Datum: the axis of a door's upright spindle, at the height of its lower block.

- Backs one 24 W UV-C lamp on a revolving door, throws its light outward, and holds it.
- Two blocks at heights 0 and 370 mm have flat faces 10 mm from the axis, each with M3 threads 8.5 mm to either side. In the middle of each face sits an M4 set screw that a 2 mm key must still reach.
- Lamp holder: M3 screws 25 mm to each side at height 33; its feet are 58 mm wide. Support clip: one M3 screw, 25 mm to one side, at height 301. The lamp ends at 352.
- The door in front is 64 mm wide; nothing may show past it.
- Ultraviolet light, peroxide vapour.
- One for each robot, 200 a year.

Lamp and blocks both offer flat faces, so the reflector can be a flat strip. I cut it from 2 mm bright aluminium 6061-T6 and leave it bare, because aluminium reflects UV-C well and paint would absorb it.

It is 60 mm wide. That backs the holder's 58 mm feet fully and stays 2 mm inside the door's edge on each side. It runs from 14 mm below the lower block's middle to 382 mm above, past the lamp's end, so the whole tube has a mirror behind it.

The sheet is too thin for useful M3 threads, so the three lamp fixings are clinch nuts, pressed in from the back. Four 3.4 mm holes take the screws into the blocks. A 5 mm hole over each set screw lets the key through, so the door can be set on its spindle again without taking the lamp off.

CAD program (CadQuery, mm):

```python
"""Front reflector. The origin is on the spindle's axis, 610 mm below the lower block's middle; z points up, and the lamp is on the +y side."""

import cadquery as cq

SHEET = 2
CLINCH = {3: (4.2, 6.3, 1.5), 4: (5.4, 7.9, 2), 5: (6.4, 8.7, 2), 6: (8.7, 11, 4)}  # self-clinching nuts by thread: hole, diameter, height
DOOR_BLOCK = (24, 10, 16)
DOOR_BLOCK_ZS = (610, 980)
REFLECTOR_BOLT = 8.5
HOLDER = (44, 14, 24)
HOLDER_BOLT = 25
CLIP_AT = 275
DOOR_LAMP_Z = 636

low, high = DOOR_BLOCK_ZS
mirror_ = (
    cq.Workplane("XZ", origin=(0, DOOR_BLOCK[1], 0))
    .moveTo(-30, low - 14)
    .rect(60, high - low + 26, centered=False)
    .extrude(-SHEET)
    .pushPoints([(k * REFLECTOR_BOLT, z) for k in (-1, 1) for z in DOOR_BLOCK_ZS])
    .circle(3.4 / 2)
    .cutThruAll()
    .pushPoints([(0, z) for z in DOOR_BLOCK_ZS])
    .circle(5 / 2)
    .cutThruAll()
    .pushPoints([(k * HOLDER_BOLT, DOOR_LAMP_Z + HOLDER[1] / 2) for k in (-1, 1)] + [(-HOLDER_BOLT, DOOR_LAMP_Z + CLIP_AT)])
    .circle(CLINCH[3][0] / 2)
    .cutThruAll()
)

result = mirror_
```
